This propeller sits on the left tilting motor of a vertical take-off aircraft, turning clockwise seen from above in hover, and must give 15 N there from 0.19 N·m as well as pull the aircraft at 60 km/h in wing flight. It stands on a 12 mm flange round an M5 shaft that projects 15 mm, under a nut 6.2 mm high; a spinner covers the hub and leaves the blades two slots 11 mm wide that reach 8 mm above the flange. The body's side is 139 mm from the shaft, speed may reach 18,500 rpm, grass and grit will be struck, and 3,000 are wanted yearly plus spares.

Glass-filled nylon is tough enough for grass strikes, and moulding gives every blade the same twist. Two blades, 203 mm across, leave 38 mm to the body's side.

The pitch is 100 mm, and hover sets it. A pitch of 152 mm would run slower in cruise, from 6,600 rpm at 60 km/h, but fall about 3 N short in hover. Standing still, two-blade propellers of that pitch and this diameter have thrust and power coefficients near 0.11 and 0.055, so 15 N would take 15 × 0.203 × 0.055 / (2π × 0.11) = 0.24 N·m, and 0.19 N·m would give only about 12 N. At 100 mm the coefficients are near 0.095 and 0.036, so 15 N takes 15 × 0.203 × 0.036 / (2π × 0.095) = 0.18 N·m, just within the 0.19 N·m. That is at 16,500 rpm, and 60 km/h needs at least 10,000 rpm, both within the limit. The right propeller needs the same 100 mm, so that both sides lift alike; this is asked of its designer. The true pitch holds outside a radius of about 29 mm; further in, the blade is flattened so that its root stays close to the hub's 7 mm height and passes the spinner's slots, where it is about 9 mm wide.

At 18,500 rpm each blade, about 2.5 g centred 50 mm out, pulls 470 N. Over some 21 mm² at the root that is about 22 MPa, to which thrust adds bending. The blade is widest at 45 mm and thins to 1.1 mm at the tip. The 5.03 mm bore centres it on the shaft.

CAD program (CadQuery, mm):

```python
"""Propeller left."""

import math
import cadquery as cq

prop_r = 101.5
hub_d = 13
hub_h = 7
hub_bore = 5.03
cruise_pitch = 100  # fine enough to hover on the motor's torque
blade_rows = [(4, 8, 4.2), (14, 9, 3.2), (28, 14, 2.6), (45, 17, 2.2), (70, 14.5, 1.7), (90, 10, 1.3), (prop_r, 4.5, 1.1)]  # radius, width, thickness


def row_at(rows, s):
    """The row at s, on curves that pass through the given rows and never overshoot them."""
    rates = [[(v - u) / (b[0] - a[0]) for u, v in zip(a, b)] for a, b in zip(rows, rows[1:])]
    slopes = [rates[0], *([2 * p * q / (p + q) if p * q > 0 else 0 for p, q in zip(a, b)] for a, b in zip(rates, rates[1:])), rates[-1]]
    k = max(0, min(len(rows) - 2, sum(r[0] <= s for r in rows) - 1))
    h = rows[k + 1][0] - rows[k][0]
    t = (s - rows[k][0]) / h
    return [(1 + 2 * t) * (1 - t) ** 2 * a + t * (1 - t) ** 2 * h * p + t * t * (3 - 2 * t) * b + t * t * (t - 1) * h * q
            for a, b, p, q in zip(rows[k], rows[k + 1], slopes[k], slopes[k + 1])]


def lofted(section, rows, count=18):
    """A smooth solid through sections at even steps along the rows."""
    run = [0]
    for a, b in zip(rows, rows[1:]):
        run.append(run[-1] + math.hypot(b[0] - a[0], max(abs(v - u) for u, v in zip(a[1:], b[1:])) / 2))
    rows = [(s, *row) for s, row in zip(run, rows)]
    return cq.Solid.makeLoft([section(*row_at(rows, run[-1] * k / (count - 1))[1:]) for k in range(count)])


def blade_slope(r, pitch):
    """Rise over width of a blade at radius r; the root is flattened to stay within the hub's height."""
    return min(pitch / (2 * math.pi * r), 0.55, 0.04 * r)


def propeller(pitch):
    """Two blades that lift when turned anticlockwise from above; the hub stands on z = 0."""
    def section(r, width, thick):
        points = []
        for k in range(-6, 7):
            u = (k / 6) ** 2
            half = 1.25 * (thick - 0.4) * u ** 0.5 * (1 - u) + 0.2 * u + 0.25 * u ** 0.5
            points.append(cq.Vector(r, width * (0.5 - u), hub_h / 2 + width * (0.5 - u) * blade_slope(r, pitch) + 0.12 * width * u * (1 - u) + math.copysign(half, k)))
        return cq.Wire.assembleEdges([cq.Edge.makeSpline(points, parameters=list(range(13))), cq.Edge.makeLine(points[-1], points[0])])

    hub = (
        cq.Workplane("YZ")
        .polyline([
            (hub_bore / 2, 0),
            (hub_d / 2 - 0.1, 0),
            (hub_d / 2, hub_h / 2),
            (hub_d / 2 - 0.1, hub_h),
            (hub_bore / 2, hub_h),
        ])
        .close()
        .revolve(360, (0, 0), (0, 1))
    )
    blade = cq.Workplane(obj=lofted(section, blade_rows, 20))
    return hub.union(blade).union(blade.rotate((0, 0, 0), (0, 0, 1), 180))


piece = propeller(cruise_pitch)

result = piece.mirror("XZ")
```
